Seal for the covers above and below a busbar trunking joint, to IP55. Each cover is 320 long and 133 wide inside, and seats on two housings and on the side covers' lips between them. Coordinates run from the cover's centre, x along the run.

- Steel stop rings, 15.5 x 12 and 2.5 high, set the gap. They are at (125, 33.5), (142, −33.5), (−125, −33.5) and (−142, 33.5), long side along x.
- Unused screw holes in the cover at (125, −33.5) and (142, 33.5) must be closed.
- Rivet heads, 12 mm wide and 2 high, stand on the housings at (±109, ±33.5).
- The housings begin at x = ±100. Each can stand up to 2 mm off along x, with its rivets; the cover's slotted screw holes allow for it.
- The cover has a raised panel, 164 x 100 with 15 mm corners, which needs no seal.
- The seats between the housings lie from y = 55 to 65 on each side.
- It must seal again after the cover has been off.
- 800 a year.

The gap is fixed at 2.5 mm by the rings, so the gasket only has to be thicker and soft. Closed-cell EPDM sponge, 4 mm thick, is squeezed by 38% and recovers when the cover comes off.

It is one piece, 320 x 132, so no joints can leak. The middle is open, 164 x 100, to match the raised panel. That leaves bands 16 mm wide along the sides, of which 10 mm lie on the lips, and 78 mm at the ends, of which the outer 60 mm or so lie on the housings.

Four slots clear the stop rings by 0.2 mm all round, and four 12 mm holes take the rivet heads. These holes have no play: where a housing stands 2 mm off, the heads run that far under the sponge's edge and squash it. They are lower than the 2.5 mm gap, so the cover still seats on its rings, and the sponge outside the holes still seals. At the unused screw holes the sponge is left whole and closes them. The thinnest web, between a rivet hole and a ring slot, is 2 mm and needs care in handling.

The hole pattern repeats after half a turn, so the gasket fits either way round. A flat outline in soft sheet suits a steel-rule die.

CAD program (build123d, mm):

```python
"""Cover gasket."""

from build123d import *

SHEET = 1.5
END_X = 370
GASKET = 4
RING_WALL = 2.5
PLAY = 0.2
ROW_Y = 33.5
END_RIVET_X = 361
RIVET_D = 6
OUTER_NUT_X, INNER_NUT_X = 345, 328  # staggered, so that the covers fit no length that is upside down
SCREW_HOLE = 7
SCREW_SLOT = 10.5
JOINT_GAP = 200
COVER_L = 320
COVER_W = 136
EMBOSS_L, EMBOSS_W, EMBOSS_R, EMBOSS_H = 158, 94, 12, 3
JOINT_X = END_X + JOINT_GAP / 2
BOTH = (1, -1)


def cover_screws(up):
    """From the joint's middle; up is 1 for the top cover and -1 for the bottom one."""
    return [(JOINT_X - OUTER_NUT_X, up * ROW_Y), (JOINT_X - INNER_NUT_X, -up * ROW_Y)]


def cover_rings(up):
    """The screws of both lengths."""
    return [(e * x, e * y) for x, y in cover_screws(up) for e in BOTH]


def screw_slot(grow=0):
    """Lets a cover float along the run."""
    with BuildSketch() as slot:
        SlotOverall(SCREW_SLOT + 2 * grow, SCREW_HOLE + 2 * grow)
    return slot.sketch


with BuildPart() as gasket:
    with BuildSketch():
        RectangleRounded(COVER_L, COVER_W - 2 * SHEET - 1, 1)
        RectangleRounded(EMBOSS_L + 2 * EMBOSS_H, EMBOSS_W + 2 * EMBOSS_H, EMBOSS_R + EMBOSS_H, mode=Mode.SUBTRACT)
        with Locations(cover_rings(1)):
            add(screw_slot(RING_WALL + PLAY), mode=Mode.SUBTRACT)
        with GridLocations(2 * (JOINT_X - END_RIVET_X), 2 * ROW_Y, 2, 2):
            Circle(RIVET_D, mode=Mode.SUBTRACT)  # room for the rivets' heads
    extrude(amount=-GASKET)

result = gasket.part
```
